The electronics of a measuring glove ride on the back of a left hand for eight-hour shifts. This piece lies between the hand and their rigid housing.

Datum: the wrist end of the hand form; z runs to the fingers, x toward the little finger, y toward the back.

- The hand spans x -37.5 to 40.2 at z 42, -67.5 to 49.5 at z 85 with the ball of the thumb, and -36 to 59 at z 118. Its back lies at y 18 to 22.
- The housing, x -16 to 44 and z 48 to 106, is bonded on. Its wing runs on to x 62 between z 54 and 94, round the edge of the hand.
- A foam cushion, x -4.5 to 32.5 and z 72.5 to 101.5, must reach the hand directly.
- The wrist strap's flap ends at z 34, 4 mm outside the wrist. The piece is sewn over it between x -2 and 22.
- The thumb must move freely.
- It touches skin and sweat.
- 300 a year.

Flat sheet would crease over the ball of the thumb, so the pad is pressed to the hand's shape in neoprene, over a core. It is 2 mm thick but for the tongue's root: soft against the skin, and thin enough to sew.

It reaches from z 34 to z 129 and wraps the ball of the thumb, which keeps the housing from turning on the hand. An opening from z 80 to 116 frees the thumb itself. Above z 75 the edge on that side steps back as well.

On the little finger's side the pad ends at y 12. Below z 72 the housing's wing reaches on down to y -2, so there hard plastic faces bare skin, only 2 mm away. As drawn, the pad misses its task here: from z 52 to 72 its edge must run down to y -4. The housing already leaves 2 mm for it.

A window of 38 x 30 mm lets the cushion through with 0.5 mm to spare all round. At the wrist a tongue 24 mm wide runs down to z 22. It lies 4 mm outside the wrist, on top of the flap, where it is sewn. Its root, from z 35.5 to 38, fills the step from the hand up to the flap and is 4 to 5 mm thick, so the seam stays below z 34.

The ends, step, thumb opening and tongue lean by 3°. The halves of the mould shut on these slopes, so they part without dragging.

The model, in build123d:

```python
"""Back pad. Neoprene, faced with jersey; it lies over the back of the hand and the ball of the thumb, and carries the housing."""

import math
from bisect import bisect
from functools import cache
from itertools import accumulate
from build123d import *

CUSHION = (-5, 33, 72, 102)
BAND_Z = (13, 34)
BAND_T = 2.0
WRIST = (32.4, 21, 16.5)  # inside the band: half width, half depth, end radius
WRIST_X, WRIST_LEAN, WRIST_TURN = 1.8, 7, -15
PAD_TONGUE = (-2, 22, 22, 38)  # sewn over the flap: x from, x to, z from, z to
PAD_T, PAD_TOP = 2.0, 129
PAD_DRAFT = 3  # its ends, step, opening and tongue lean by this angle, on which the halves of its mould shut
PAD_STEP, PAD_OPENING = (75, -9), (-80, -48, 80, 116, 5)  # its edge steps back at this height, to this y, and is cut away round the thumb
PAD_EDGE = [(-80, -22), (-48, -7, 30), (-36, 3.4, 10), (70, 15)]  # in x and y
PALM = [(34.2, -30.2, 36.6, -22.6, 22.6, 2.2, 0, -0.15), (42, -37.5, 40.2, -22.5, 21.5, 2.3, 1, -0.1), (52, -46, 44.4, -22, 21, 2.4, 4, -0.05), (64, -55.5, 47.4, -20, 20, 2.5, 8, 0), (76, -63, 48, -18, 19, 2.6, 13, 0), (85, -67.5, 49.5, -15, 18, 2.7, 15, 0),
        (94, -62, 51, -13, 18, 2.8, 12, 0), (101, -49, 53, -12, 18.5, 2.8, 4, 0), (108, -38.5, 56, -12, 19.5, 2.8, 0, 0), (118, -36, 59, -12, 21, 2.9, 0, 0), (130, -36.5, 60, -12, 21.5, 3, 0, 0), (142, -37, 60, -11.5, 20.5, 3, 0, 0)]
PAD_FOOT = PALM[0][0] + 0.1
X, Y, Z = Vector(1, 0, 0), Vector(0, 1, 0), Vector(0, 0, 1)
AXES = {"x": (Plane.YZ, X), "y": (Plane.XZ, Y), "z": (Plane.XY, Z)}
CUT, KEEP = Mode.SUBTRACT, Mode.INTERSECT


def polar(r, angle, about=(0, 0)):
    return about[0] + r * math.cos(math.radians(angle)), about[1] + r * math.sin(math.radians(angle))


def outline(corners, grow=0):
    """A polygon; a corner's third number is its radius."""
    with BuildSketch() as s:
        Polygon(*[c[:2] for c in corners], align=None)
        for c in corners:
            if len(c) > 2 and c[2]:
                fillet(s.vertices().sort_by_distance((c[0], c[1], 0))[0], c[2])
        if grow:
            offset(amount=grow)
    return s.sketch


def rect(u0, u1, v0, v1, r=0):
    return outline([(u0, v0, r), (u1, v0, r), (u1, v1, r), (u0, v1, r)])


def span(axis, sketch, a, b, mode=Mode.ADD):
    """Extrudes a sketch from a to b along an axis; the sketch's u and v are the other two axes, in order."""
    plane, way = AXES[axis]
    return extrude(Pos(way * a) * (plane * sketch), amount=b - a, dir=way, mode=mode)


def even(rows, count):
    """Rows at even steps, on curves that pass through the given ones and never overshoot them."""
    steps = [math.hypot(b[0] - a[0], max(abs(v - u) for u, v in zip(a[1:5], b[1:5]))) for a, b in zip(rows, rows[1:])]
    rates = [[(v - u) / h for u, v in zip(a, b)] for a, b, h in zip(rows, rows[1:], steps)]
    slopes = [rates[0], *([2 * p * q / (p + q) if p * q > 0 else 0 for p, q in zip(a, b)] for a, b in zip(rates, rates[1:])), rates[-1]]
    run, out = [0, *accumulate(steps)], []
    for i in range(count):
        s = i * run[-1] / (count - 1)
        k = min(bisect(run, s) - 1, len(steps) - 1)
        t, h = (s - run[k]) / steps[k], steps[k]
        out.append([(1 + 2 * t) * (1 - t) ** 2 * a + t * (1 - t) ** 2 * h * p + t * t * (3 - 2 * t) * b + t * t * (t - 1) * h * q for a, b, p, q in zip(rows[k], rows[k + 1], slopes[k], slopes[k + 1])])
    return out


def oval(axis, at, u0, u1, v0, v1, full, lean=0, twist=0, points=24):
    """A closed section. full: 2 is an ellipse and 3 is fuller, for the low and the high side of v; lean draws the low end of u toward low v, and twist shears v along u."""
    plane, way = AXES[axis]
    ring = []
    for k in range(points):
        c, s = polar(1, 90 + 360 * k / points)
        n = (full[0] + full[1]) / 2 + (full[1] - full[0]) / 2 * math.tanh(3 * s)
        r = (abs(c) ** n + abs(s) ** n) ** (-1 / n)
        t = min(max((-r * c - 0.1) / 0.9, 0), 1)
        ring.append(plane.from_local_coords(((u0 + u1 + (u1 - u0) * r * c) / 2, (v0 + v1 + (v1 - v0) * r * s) / 2 - lean * t * t * (3 - 2 * t) + twist * (u1 - u0) / 2 * r * c)) + way * at)
    return Face(Wire([Edge.make_spline(ring, periodic=True, parameters=list(range(points + 1)))]))


def body(axis, rows, full=(2.3, 2.3), count=16):
    """A smooth solid through rows: place, u from, u to, v from, v to, and fullness, lean and twist if they vary."""
    with BuildPart() as p:
        loft([oval(axis, *r[:5], (r[5], r[5]) if r[5:] else full, *r[6:]) for r in even(rows, count)])
    return p.part


def grown(rows, by):
    """Rows of a body that lies this far outside the given one, measured square to its sides."""
    out = []
    for k, r in enumerate(rows):
        a, b = rows[max(k - 1, 0)], rows[min(k + 1, len(rows) - 1)]
        out.append((r[0], *(r[i] + by * (-1) ** i * math.hypot(1, (b[i] - a[i]) / (b[0] - a[0])) for i in range(1, 5)), *r[5:]))
    return out


@cache
def padded_hand():
    return body("z", grown(even(PALM, 22), PAD_T), count=22)


WRIST_PLACE = Pos(WRIST_X, 0, sum(BAND_Z) / 2) * Rot(0, 0, WRIST_TURN) * Rot(0, WRIST_LEAN, 0)


def oval_arcs(a, b, r):
    """The radius of an oval's sides, and the angle at which they meet its ends."""
    side = ((a - r) ** 2 + b**2 - r**2) / (2 * (b - r))
    return side, math.degrees(math.atan2(side - b, a - r))


def wrist_outline(by, size=WRIST):
    """An oval of four arcs, this far outside the given one."""
    a, b, r = size
    u, v = polar(r + by, oval_arcs(*size)[1], (a - r, 0))
    with BuildSketch() as s:
        with BuildLine():
            for k in (1, -1):
                ThreePointArc((k * u, -v), (k * (a + by), 0), (k * u, v))
                ThreePointArc((-u, k * v), (0, k * (b + by)), (u, k * v))
        make_face()
    return s.sketch


def round_wrist(sketch, z0, z1):
    with BuildPart() as p:
        extrude(WRIST_PLACE * sketch, amount=25, both=True)
        span("z", rect(-60, 60, -40, 40), z0, z1, KEEP)
    return p.part


@cache
def bare_hand():
    return body("z", PALM, count=22)


def behind_pad_edge():
    return outline([*PAD_EDGE, (PAD_EDGE[-1][0], 40), (PAD_EDGE[0][0], 40)])


def drafted(way, y, x0, x1, z0, z1, r=0):
    """A block that has these sizes at y, and narrows by the pad's draft along way, which is +y or -y."""
    by = 35 * math.tan(math.radians(PAD_DRAFT))
    with BuildPart() as p:
        extrude(Pos(Y * y - way * 35) * (Plane.XZ * rect(x0 - by, x1 + by, z0 - by, z1 + by, r and r + by)), amount=70, dir=way, taper=PAD_DRAFT)
    return p.part


def pad_length():
    return drafted(Y, 0, -90, 90, PAD_FOOT, PAD_TOP)


def pad_step():
    with BuildPart() as p:
        add(drafted(Y, PAD_STEP[1], -90, PAD_OPENING[1], PAD_STEP[0], 150))
        span("z", rect(-100, 0, PAD_STEP[1], 40), 0, 160, CUT)
    return p.part


def pad_opening():
    return drafted(-Y, 0, *PAD_OPENING)


def pad_tongue(by):
    """The back of the wrist, this far outside the band's inside, over the tongue's width."""
    with BuildPart() as p:
        add(round_wrist(wrist_outline(by), BAND_Z[0], PAD_TONGUE[3] + 2))
        add(drafted(Y, WRIST[1] + 2 * BAND_T, *PAD_TONGUE), mode=KEEP)
        span("z", rect(-40, 40, 0, 40), 0, 50, KEEP)
    return p.part


with BuildPart() as p:
    add(padded_hand())
    span("z", behind_pad_edge(), 0, 150, KEEP)
    add(pad_length(), mode=KEEP)
    add(pad_step(), mode=CUT)
    add(pad_opening(), mode=CUT)
    add(pad_tongue(2 * BAND_T + PAD_T))
    add(pad_tongue(2 * BAND_T) - pad_length(), mode=CUT)
    add(bare_hand(), mode=CUT)
    span("y", rect(*CUSHION, 4), 0, 40, CUT)

result = p.part
```
